Between a robot wrist's gear and its tool flange, this piece passes on 10 N m and also holds the inner ring of the output bearing in place. Taking the flange's bed as zero, the gear's boss (23 mm across, 11 mm bore) lies at 4 mm, and a thin diaphragm round it flexes and mustn't be touched; the bearing ring, 25 mm in bore and 30.1 mm outside, ends at 1 mm, and may be squeezed by 0.01 mm at most, though the parts' sizes scatter by ±0.07 mm. A 10.98 mm pilot passes through the middle, six M4 screws on a 17 mm circle clamp everything with 34 kN, the gear's chamber is 38 mm wide and greased, and 200 are needed a year.

No fixed size can hold a 0.01 mm squeeze when the neighbours scatter by ±0.07 mm. The ring is therefore turned from C45, and its hub and rim are ground in one holding to suit the measured flange and bearing.

The hub is 24.7 mm across and enters the bearing's bore to bed on the flange, so it takes the screws' force. The 30 mm rim reaches only the inner ring.

On the gear's side, a 23 mm seat matches the boss and stands 1 mm proud, which leaves the diaphragm free.

The seat's area, less bore, holes and broken edges, is about 210 mm², so 34 kN gives 162 MPa, which C45 bears elastically.

The weak spot is the 4.3 mm screw holes, which leave 0.85 mm to the seat's edge and 0.8 mm to the bore.

The model, in FreeCAD:

```python
"""J6 spacer. Z runs from the gear toward the tool flange: the gear's boss lies at 136, and the flange's bed, the zero of the sizes above, at 140."""

import math
import FreeCAD as App
import Part
from FreeCAD import Vector


def polar(r, angle, z=0):
    return Vector(r * math.cos(math.radians(angle)), r * math.sin(math.radians(angle)), z)


def ring(d, count, z=0):
    return [polar(d / 2, 360 * k / count, z) for k in range(count)]


CUP_DEPTH = 18.5
CUP_BOSS = 23
CUP_BORE = 11
CUP_BOSS_PCD = 17
CUP_SCREWS = 6
CUP_RELIEF = 1  # the boss's seat is no wider than the boss and stands so far proud, so that the diaphragm flexes freely
J6_SEAT = 117.5
J6_BEARING = (25, 41, 8)
J6_BEARING_Z = 139
SPACER_D, SPACER_HUB, SPACER_HOLE, INNER_NIP = 30, 1, 4.3, 0.01
J6_BOSS, J6_HUB = J6_SEAT + CUP_DEPTH, J6_BEARING_Z + SPACER_HUB
J6_SPACER = [(CUP_BORE + 0.1, J6_BOSS), (CUP_BOSS, J6_BOSS), (CUP_BOSS, J6_BOSS + CUP_RELIEF), (SPACER_D, J6_BOSS + CUP_RELIEF), (SPACER_D, J6_BEARING_Z + INNER_NIP),
             (J6_BEARING[0] - 0.3, J6_BEARING_Z + INNER_NIP), (J6_BEARING[0] - 0.3, J6_HUB), (CUP_BORE + 0.1, J6_HUB)]


def drill(shape, points, depth, d):
    return shape.cut([Part.makeCylinder(d / 2, depth, p) for p in points])


def broken(section, edge=0.4):
    """A turned section as (radius, z), with a chamfer on each square outer corner."""
    corners, out = [Vector(d / 2, 0, z) for d, z in section], []
    for a, p, b in zip(corners[-1:] + corners, corners, corners[1:] + corners[:1]):
        back, ahead = a - p, b - p
        size = min(edge, 0.4 * back.Length, 0.4 * ahead.Length)
        back.normalize()
        ahead.normalize()
        square = back.cross(ahead).y > 0.99
        out += [p + back * size, p + ahead * size] if square else [p]
    return out


def turned(section, edge=0.4):
    points = broken(section, edge)
    face = Part.Face(Part.makePolygon(points + points[:1]))
    return face.revolve(Vector(0, 0, 0), Vector(0, 0, 1), 360)


spacer = turned(J6_SPACER, 0.2)
spacer = drill(spacer, ring(CUP_BOSS_PCD, CUP_SCREWS, J6_BOSS), J6_HUB - J6_BOSS, SPACER_HOLE)

result = spacer
Part.show(result)
```
